We need the pinion for a servo motor's 0.8 mm steel shaft. The last 1.5 mm of the shaft has a flat 0.1 mm deep. Take the start of that flat as z 0.

The pinion drives a hardened 49-tooth wheel, module 0.15, 22.5°, shifted −0.45, at 4.35 mm centres, with its face from z 0.75 to 1.35. It runs in a pocket 2.5 mm across that is closed at z 1.65. Free speed is about 47,900 rpm, and stall torque is 7.1 mN·m in either direction. Grease is present. We can't hone a bore this small. Quantity: 20,000 a year.

At module 0.15 the 4.35 mm centres hold 58 teeth, so the pinion gets 9. They are shifted out by 0.45 module, which thickens the roots and leaves 0.15 mm of metal over the bore.

That rim is too thin to stretch over the shaft, and an unhoned hard bore could not hold a press fit reliably. So the bore is 0.82 mm with a matching flat: the flat carries the torque and adhesive fills the gap. The close bore also centres the teeth on the shaft.

Tooth load is only 7.1 / 0.675 ≈ 10.5 N, but the pinion meets each wheel tooth at high speed, so it is 16MnCr5 with a thin hard case. Metal injection moulding forms teeth and flatted bore, which is sized before hardening. The 1.5 mm length uses the whole flat for the bond and stays 0.15 mm below the pocket's end.

The model, in build123d:

```python
"""Motor pinion. Its flatted bore centres it on the motor's shaft, and is drawn at its finished size; a stock above 0 leaves metal in it for sizing."""

import math
from build123d import *

MESHES = ((0.15, 9, 49), (0.15, 15, 49), (0.2, 10, 38), (0.3, 10, 34))
RETURN_MESH = 1  # its pinion has a gap to -x; the motor pinion is mesh 0, with a tooth to +x
PRESSURE_ANGLE, SHIFTS = 22.5, (0.45, 0.7, 0.5, 0.5)  # each pinion is shifted out, and its wheel in
ADDENDUM = 0.9
PINION_DEDENDUM = 1.2
PINION_RISE = 0.25
BACKLASH = 0.02  # in each mesh
MOTOR_PINION_L = 1.5
MOTOR_SHAFT_D, MOTOR_SHAFT_FLAT, GLUE_GAP = 0.8, 0.1, 0.02
CUT = Mode.SUBTRACT


def level(z):
    return Plane.XY.offset(z)


def polar(radius, angle):
    return radius * math.cos(angle), radius * math.sin(angle)


def flatted_round(d, flat):
    with BuildSketch() as plan:
        Circle(d / 2)
        split(bisect_by=Plane.YZ.offset(flat - d / 2))
    return plan.sketch


def teeth_outline(module, teeth, shift, dedendum, rise, tooth_first):
    """Involute teeth with round roots; a tooth points to +x, or else a gap to -x."""
    angle = math.radians(PRESSURE_ANGLE)
    pitch_r = module * teeth / 2
    base_r, tip_r, root_r = pitch_r * math.cos(angle), pitch_r + module * (ADDENDUM + shift), pitch_r - module * (dedendum - shift)
    foot_r = max(base_r, root_r + module * rise)

    def half_tooth(r):
        roll = math.acos(min(1, base_r / r))
        return (math.pi / 2 + 2 * shift * math.tan(angle) - BACKLASH / 2 / module) / teeth + math.tan(angle) - angle - math.tan(roll) + roll

    flank = [(r, half_tooth(r)) for r in (foot_r + (tip_r - foot_r) * (k / 4) ** 2 for k in range(5))]
    edges = []
    for k in range(teeth):
        middle = 2 * k * math.pi / teeth + (0 if tooth_first else math.pi + math.pi / teeth)
        rising = [polar(r, middle - a) for r, a in flank]
        falling = [polar(r, middle + a) for r, a in reversed(flank)]
        root, next_foot = polar(root_r, middle + math.pi / teeth), polar(foot_r, middle + 2 * math.pi / teeth - half_tooth(foot_r))
        edges += [Edge.make_spline(rising), Edge.make_line(rising[-1], falling[0]),
                  Edge.make_spline(falling), Edge.make_three_point_arc(falling[-1], root, next_foot)]
    return Face(Wire(edges))


def pinion_outline(mesh):
    return teeth_outline(MESHES[mesh][0], MESHES[mesh][1], SHIFTS[mesh], PINION_DEDENDUM, PINION_RISE, mesh != RETURN_MESH)


def raise_up(outline, z0, z1, mode=Mode.ADD, taper=0):
    """Extrudes an outline from z0 to z1 in the part that is being built."""
    return extrude(level(z0) * outline, amount=z1 - z0, dir=(0, 0, 1), taper=taper, mode=mode)


stock = 0.0

with BuildPart() as pinion:
    raise_up(pinion_outline(0), 0, MOTOR_PINION_L)
    raise_up(flatted_round(MOTOR_SHAFT_D + GLUE_GAP - 2 * stock, MOTOR_SHAFT_FLAT), 0, MOTOR_PINION_L, CUT)

result = pinion.part
```
